The battery of a camera drone hangs under two rails behind the hub and is shifted fore and aft to balance the craft. Design the plate it is strapped to. Datum: plate centre, x across, y along the rails.

- Rails lie above at x = ±31. Four clamps, 26 mm wide and 6 long, sit on them at y = ±20, with flat undersides. Each takes M3 screws from below, 9.5 mm either side of its rail.
- The pack is 50 wide, 155 long and 35 high, and weighs 520 g. A rubber pad 34 x 108 mm and 4 thick lies between it and the plate.
- Two straps 20 mm wide and 1.5 thick go round pack and plate at y = ±40.
- Landings reach 3 g, so the pack pulls with 15 N.
- The pack's leads pass nearby; a chafed lead must not find a conductor.
- 20 a year.

An insulating plate is wanted beside battery leads, and 15 N is a small load for it. I use 2 mm phenolic laminate, routed to shape.

The plate is 116 mm long, 4 mm past the pad at each end. It is 66 mm wide for most of that and widens to 92 mm only over the middle 52 mm. There the outer clamp screws sit at x = ±40.5 and need material round them.

The strap slots are 21.5 x 3.5 mm, centred at x = ±25.75. That is just beside the 50 mm pack, so the straps run straight up its sides and pull it against the pad. Outside each slot 5.5 mm of plate remains.

A 24 x 92 mm window saves mass and leaves the pad a rim at least 5 mm wide to sit on. The eight clamp holes are 3.2 mm. The inner screw heads lie above the pack, in the 4 mm left by the pad. Nothing on the plate stops the pack from sliding when the straps are loose.

The part in build123d (millimetres):

```python
"""Battery tray."""

from build123d import *

M3_CLOSE = 3.2
PLATE = 2
CORNER_R = 4  # corners of the outline and of the window
RAIL_X = 31
RAIL_BOLT = 9.5
BATTERY = (50, 155, 35)
TRAY_W, TRAY_L, TRAY_CLAMP_Y, TRAY_WAIST = 92, 116, 20, 66
TRAY_WINDOW = (24, 92)
STRAP_W, STRAP_T, STRAP_Y = 20, 1.5, 40
STRAP_X = BATTERY[0] / 2 + STRAP_T / 2


def holes(spots, d):
    with Locations(*spots):
        Circle(d / 2, mode=Mode.SUBTRACT)


def rail_screws(y, shift=0):
    return [(s * (RAIL_X + side * RAIL_BOLT), shift + sy * y) for s in (1, -1) for sy in (1, -1) for side in (-1, 1)]


with BuildPart() as tray:
    with BuildSketch() as outline:
        Rectangle(TRAY_WAIST, TRAY_L)
        Rectangle(TRAY_W, 2 * TRAY_CLAMP_Y + 12)
        fillet(outline.vertices(), CORNER_R)
        with GridLocations(2 * STRAP_X, 2 * STRAP_Y, 2, 2):
            SlotOverall(STRAP_W + 1.5, 3.5, rotation=90, mode=Mode.SUBTRACT)
        RectangleRounded(*TRAY_WINDOW, CORNER_R, mode=Mode.SUBTRACT)
        holes(rail_screws(TRAY_CLAMP_Y), M3_CLOSE)
    extrude(amount=PLATE)

result = tray.part
```
